This is the moving front of a round floor robot that weighs 3.7 kg and drives at 0.3 m/s. It must pass every knock to switches behind it.

Datum: floor and the robot's vertical axis.
- Flush with the rear body, radius 175 mm. Room from 15 to 74 mm high.
- Moves 3.5 mm, straight back or up to 55° to either side of that, so that it also gives way to a knock from the side. The chassis wall behind has radius 168.4 mm.
- Hangs on a fixed ledge: radius 168.2 mm, top at 70.5 mm. The deck edge above it has radius 162.9 mm and must not be touched.
- Holds an infrared window, 24 to 61 mm high, whose ends lie 18 mm ahead of the axis.
- A strip closes it below at 15 mm, with six 2.2 mm screws at radius 170 mm, ±5°, ±37.5° and ±60° from straight ahead. Chassis notches round these points end the travel.
- Two return springs, 4.5 mm outside, bear 166 mm ahead, ±39.5 mm across, 21.3 mm high.
- Knock: 0.17 J.
- 50,000 a year.

The bumper must be light, tough and smooth outside, so it is moulded in ABS with the cavity in front. Its 2.4 mm wall leaves about 0.7 mm to the chassis wall at full travel, but only about 0.2 mm to the ledge, so it can't be thicker there.

The window needs the full wall depth. That leaves a frame: a lower rail 9 mm high, an upper one 12 mm high, and an upright at each end. The upper rail turns inward as a lip. A tongue below the lip reaches radius 166.6 mm and overlaps the ledge by 1.6 mm, so the bumper cannot drop. Pushed home, the tongue stops about 0.2 mm short of the deck.

Six bosses rise from the lower edge. They take the strip's screws in 6.6 mm deep pilot holes, and meet the chassis notches, so a knock goes into the chassis and not into the switches. Two pegs centre the springs. The lower edge rises to about 20 mm at both ends.

The frame is slender until the window is in it.

CAD program (OpenSCAD, mm):

```openscad
// Bumper.

$fn = 96;
ROUND_FN = 360;                                // for the large radii
eps = 0.01;

DRAFT = 0.7;
BORE_DRAFT = 0.55;
GATE_ROOM = 0.8;                               // for a gate's mark, where another piece lies on it or moves past it
LEAD_IN = 0.3;
PILOT = 1.75;                                  // thread-forming screws for plastics
BODY_R = 175;
FLOOR_Z = 19;
DECK_Z = 75;
TOP_Z = 78;
LEDGE_Z = 70.5;
STEP_AT = [162, 0];                            // the slanted step behind each end of the bumper
STEP_SLOPE = 0.6;
STRIP_Z = 13;
BUMPER_Z = 15;
BUMPER_TOP = 73;
BUMPER_END_Z = 20;
BUMPER_WALL = 2.4;
LIP_R = 167.7;
STRIP_ANGLE = 78;
TONGUE_R = 166.6;                              // low behind the lip; the bumper hangs by it on the ledge
TONGUE_Z = [71.3, 72.3];
WINDOW_Z = [24, 61];
WINDOW_ANGLE = 84;
WINDOW_CORNERS = [6, 2.5];
BUMPER_BOSS_R = 170;
BUMPER_BOSS_ANGLES = [5, 37.5, 60];
BUMPER_BOSS_Z = 23;
BUMPER_SPRING_X = 39.5;
BUMPER_SPRING_Y = [-166, -150];
BUMPER_SPRING_D = 4.5;

// The point at r from the axis; the angle counts from straight ahead (-y) toward the robot's left (+x).
function polar(r, angle) = [r * sin(angle), -r * cos(angle)];

// What a drafted wall moves over this height.
function lean(height, draft = DRAFT) = abs(height) * tan(draft);

// The arc that rounds corner c between its neighbours a and b.
function rounded(a, c, b, r, steps = 16) =
    let (u = (a - c) / norm(a - c),
         v = (b - c) / norm(b - c),
         half = acos(u * v) / 2,
         middle = c + (u + v) / norm(u + v) * r / sin(half),
         first = c + u * r / tan(half) - middle,
         start = atan2(first.y, first.x),
         sweep = -sign(cross(u, v)) * (180 - 2 * half))
    [for (i = [0:steps]) middle + r * [cos(start + sweep * i / steps), sin(start + sweep * i / steps)]];

BUMPER_SCREWS = [for (a = BUMPER_BOSS_ANGLES, side = [1, -1]) polar(BUMPER_BOSS_R, side * a)];
BUMPER_SPRING_Z = FLOOR_Z + BUMPER_SPRING_D / 2 + 0.1;

function bumper_r(z) = BODY_R - lean(z - STRIP_Z);

// A (y, z) profile, extruded along x to both sides of the middle.
module across(width) {
    rotate([90, 0, 90])
        linear_extrude(width, center = true)
            children();
}

// A drafted pilot hole with a lead-in, upward from the origin.
module pilot(depth) {
    r = PILOT / 2;
    rotate_extrude()
        polygon([[0, -eps], [r + LEAD_IN, -eps], [r + LEAD_IN, 0], [r, LEAD_IN],
                 [r - lean(depth, BORE_DRAFT), depth], [0, depth]]);
}

module behind_step(shift = 0) {
    x = STEP_AT.x;
    y = STEP_AT.y + shift;
    inner = [x - 12, y - 12 * STEP_SLOPE];
    outer = [x + 28, y + 28 * STEP_SLOPE];
    polygon([inner, outer, [outer.x, 200], [-outer.x, 200], [-outer.x, outer.y], [-inner.x, inner.y]]);
}

// The window's room in the bumper: a band with bevelled edges and rounded ends, wider outside.
module window_seat() {
    low = WINDOW_Z[0];
    high = WINDOW_Z[1];
    bevel = 0.15;
    inside = -BUMPER_WALL - 0.5;
    outside = 0.5;
    end = polar(BODY_R, WINDOW_ANGLE).y;
    front_low = [-200, low - 0.2];
    end_low = [end, low - 0.2];
    end_high = [end, high + 0.2];
    front_high = [-200, high + 0.2];
    intersection() {
        rotate_extrude($fn = ROUND_FN)
            polygon([[bumper_r(low) + inside, low + 2 * bevel], [bumper_r(low) + outside, low],
                     [bumper_r(high) + outside, high], [bumper_r(high) + inside, high - 2 * bevel]]);
        across(400)
            polygon(concat([front_low],
                           rounded(front_low, end_low, end_high, WINDOW_CORNERS[0]),
                           rounded(end_low, end_high, front_high, WINDOW_CORNERS[1]),
                           [front_high]));
    }
}

WINDOW_GATE_Z = WINDOW_Z[0] + 0.2;
GATE_LIP = 0.7;                                // a lip so thick hides the gate marks of window and bumper

module window_gate_room() {
    translate([-6, GATE_LIP - bumper_r(WINDOW_GATE_Z), WINDOW_GATE_Z - GATE_ROOM])
        cube([12, 3, GATE_ROOM + 0.2]);
}

top = bumper_r(BUMPER_TOP);
low = bumper_r(BUMPER_Z);
rise = polar(BODY_R, STRIP_ANGLE).y;

module shell() {
    foot = [low, BUMPER_Z];
    shoulder = [top, BUMPER_TOP - 0.4];
    lip = [LIP_R, BUMPER_TOP + 0.4];
    rotate_extrude($fn = ROUND_FN)
        polygon(concat([[low - BUMPER_WALL, BUMPER_Z], foot],
                       rounded(foot, shoulder, lip, 0.8),
                       [lip, [LIP_R, TONGUE_Z[1] + 0.2], [TONGUE_R, TONGUE_Z[1]],
                        [TONGUE_R, TONGUE_Z[0]], [top - BUMPER_WALL, LEDGE_Z + 0.1]]));
}

// A boss for one of the strip's screws, with a slanted top.
module screw_boss() {
    difference() {
        translate([0, 0, BUMPER_Z])
            linear_extrude(BUMPER_BOSS_Z + 0.4 - BUMPER_Z)
                hull() {
                    translate([0, -14]) circle(2.9);
                    circle(2.4);
                }
        across(8)
            polygon([[-20, BUMPER_BOSS_Z + 0.4], [4, BUMPER_BOSS_Z - 0.1], [4, 30], [-20, 30]]);
    }
}

// A spring's seat and the pin that centres the spring, along +y.
module spring_seat() {
    rotate([-90, 0, 0])
        rotate_extrude()
            polygon([[0, 0], [2.3, 0], [2.3 - lean(7), 7], [1.6, 7], [1.6 - lean(2.5, 3), 9.5], [0, 9.5]]);
}

difference() {
    union() {
        difference() {
            shell();
            translate([0, 0, BUMPER_Z - 1])
                linear_extrude(TOP_Z - BUMPER_Z + 1)
                    behind_step(-7.5);
            across(400)
                polygon([[rise, BUMPER_Z], [rise, BUMPER_Z - 1], [10, BUMPER_Z - 1], [10, BUMPER_END_Z + 1.6]]);
            window_seat();
            window_gate_room();
        }
        // bosses for the strip's screws and seats for the springs
        intersection() {
            union() {
                for (p = BUMPER_SCREWS)
                    translate(p) screw_boss();
                for (side = [1, -1])
                    translate([side * BUMPER_SPRING_X, BUMPER_SPRING_Y[0] - 7, BUMPER_SPRING_Z])
                        spring_seat();
            }
            translate([0, 0, STRIP_Z])
                cylinder(h = DECK_Z - STRIP_Z, r1 = BODY_R - 1, r2 = BODY_R - 1 - lean(DECK_Z - STRIP_Z), $fn = ROUND_FN);
        }
    }
    for (p = BUMPER_SCREWS)
        translate([p.x, p.y, BUMPER_Z]) pilot(6.6);
}
```
